Lower body cover for a carrier robot. Datum: its middle, on the floor; x right, y forward. The body's plan is 640 x 1060 with 85 mm corner cuts at 45°. This piece covers the left side, both rear corners and the rear end; a second skirt covers the rest.

- Floor plate: underside at z = 36.5, M4 threads at (-305, ±130), (-305, ±390) and (±160, -515).
- Joint at (320, -445): the other skirt's strap has M4 nuts behind the corner panel, 15 mm from the joint, at z = 60.5 and 104.5.
- Joint at (-320, 445): a like strap, spot welded inside the front end of this skirt's side, takes the other skirt's screws.
- Castors at (-235, ±305) sweep 132 mm circles.
- Stop-button cup, TIG welded behind the side: 72 long, 58 high inside, centred at y = -373, z = 79 on the left.
- Scanners at (274, -423) and (-274, 423): 33 mm radius above z = 120. Their light needs everything above z = 130 open.

Stay 30 mm off the floor. It must survive knocks. 100 a year.

A closed ring with lips above and below the floor plate could not come off. This half is one strip of 1.5 mm DC01, about 1.6 m long, laser cut, folded at three upright 45° bends, and powder coated once the cup and its strap are welded in. It pulls away diagonally.

Lips turned inward at z = 35 and 130 stiffen it against knocks.

The bottom lip, 25 mm wide, lies under the floor plate. Its six 5.2 mm holes give the M4 screws play, since bends lie between them. Arcs of 137 mm diameter let the castors swing past.

The top lip is 25 mm wide too, but only 9 at the rear-right corner and at the front end of the side. At the corner the scanner's axis is 48 mm from the panel, so a 25 mm lip would cut into its 33 mm hood; 9 mm leaves 6 clear. At the front end of the side the axis is 46 mm from the panel, which leaves 4.

The side has an opening for the button cup, and the free corner two 5.2 mm holes for the joint.

CAD program (CadQuery, mm):

```python
"""Rear skirt."""

import math
import cadquery as cq

SKIN_T, SKIN_R = 1.5, 1.5  # thickness and inside bend radius, steel of the skirts
SEAM = 0.5  # taken off each end of a lip, so neighbouring lips stand 0.9 apart
FLOAT_HOLE = 5.2  # for M4 where bends lie between the holes
WIDTH, LENGTH, CORNER = 640, 1060, 85
SKIRT_BOTTOM, SKIRT_TOP = 35, 130
FLANGE_W, NARROW_LIP, LIP_END = 25, 9, 375  # the top lip narrows beside the scanners
SKIRT_SCREW_IN = 15
SKIRT_SCREWS = [(SKIRT_SCREW_IN - WIDTH / 2, y) for y in (-390, -130, 130, 390)] + [(x, SKIRT_SCREW_IN - LENGTH / 2) for x in (-160, 160)]
SPLICE_SCREWS = [(-22, 14), (22, 14)]
STOP_Y = -373
STOP_Z = 79
RECESS_L, RECESS_H = 72, 58
CASTOR_X, CASTOR_Y = 235, 305  # as far out as they can swing inside the skirt, the stop buttons' cups and the scanners
CASTOR_OPENING = 137


def octagon(width, length, inset=0):
    """The body's plan, anticlockwise from the left end of its rear edge."""
    x, y, cut = width / 2 - inset, length / 2 - inset, CORNER - inset * (2 - math.sqrt(2))
    return [(cut - x, -y), (x - cut, -y), (x, cut - y), (x, y - cut), (x - cut, y), (cut - x, y), (-x, y - cut), (-x, cut - y)]


def bend(plane, angle):
    """The section of a bend that leaves the plane's origin along +x and turns toward +y."""

    def at(radius, turn):
        a = math.radians(turn)
        return radius * math.sin(a), SKIN_R - radius * math.cos(a)

    return (
        cq.Workplane(plane)
        .moveTo(0, -SKIN_T)
        .threePointArc(at(outer, angle / 2), at(outer, angle))
        .lineTo(*at(SKIN_R, angle))
        .threePointArc(at(SKIN_R, angle / 2), (0, 0))
        .close()
    )


outer = SKIN_R + SKIN_T
plan = [cq.Vector(*p, 0) for p in octagon(WIDTH, LENGTH, SKIN_T)]
low, high = SKIRT_BOTTOM + outer, SKIRT_TOP - outer
mitre = math.tan(math.radians(22.5))
wide, narrow = FLANGE_W - outer, NARROW_LIP - outer
up = cq.Vector(0, 0, 1)

skirt = cq.Workplane()
for k in (-2, -1, 0, 1):
    side = plan[k + 1] - plan[k]
    way = side.normalized()
    out, middle = way.cross(up), (plan[k] + plan[k + 1]) * 0.5
    x = side.Length / 2 - SKIN_R * mitre
    wall = cq.Workplane(cq.Plane(middle + up * ((low + high) / 2), way, out)).rect(2 * x, high - low).extrude(SKIN_T)
    skirt = skirt.union(wall)
    if k < 1:
        skirt = skirt.union(bend(cq.Plane(middle + way * x + up * low, way, up), 45).extrude(high - low))

    x -= SEAM
    skirt = skirt.union(bend(cq.Plane(middle + up * low, up * -1, way), 90).extrude(x, both=True))
    skirt = skirt.union(bend(cq.Plane(middle + up * high, up, way * -1), 90).extrude(x, both=True))

    def end(depth):
        return x - depth * mitre

    sole = [(-x, 0), (x, 0), (end(wide), wide), (-end(wide), wide)]
    if k == -2:
        lip = [(-x, 0), (x, 0), (end(wide), wide), (wide - narrow - LIP_END, wide), (-LIP_END, narrow), (-end(narrow), narrow)]
    else:
        depth = narrow if k == 1 else wide
        lip = [(-x, 0), (x, 0), (end(depth), depth), (-end(depth), depth)]
    for outline, z in ((sole, SKIRT_BOTTOM), (lip, SKIRT_TOP - SKIN_T)):
        flat = cq.Workplane(cq.Plane(middle - out * SKIN_R + up * z, way, up)).polyline(outline).close().extrude(SKIN_T)
        skirt = skirt.union(flat)

bottom = cq.Workplane("XY", origin=(0, 0, SKIRT_BOTTOM))
skirt = skirt.cut(bottom.pushPoints(SKIRT_SCREWS).circle(FLOAT_HOLE / 2).extrude(2 * SKIN_T, both=True))

splice = cq.Plane(plan[2] + up * ((SKIRT_BOTTOM + SKIRT_TOP) / 2), (0, 0, 1), (1, -1, 0))
skirt = skirt.cut(
    cq.Workplane(splice)
    .pushPoints([(x, y + outer * mitre) for x, y in SPLICE_SCREWS])
    .circle(FLOAT_HOLE / 2)
    .extrude(2 * SKIN_T, both=True)
)

# the castors swing through the sole
skirt = skirt.cut(
    bottom.pushPoints([(-CASTOR_X, y) for y in (-CASTOR_Y, CASTOR_Y)])
    .circle(CASTOR_OPENING / 2)
    .extrude(2 * SKIN_T, both=True)
)

skirt = skirt.cut(cq.Workplane("XY", origin=(-WIDTH / 2, STOP_Y, STOP_Z)).box(4 * SKIN_T, RECESS_L, RECESS_H))

result = skirt
```
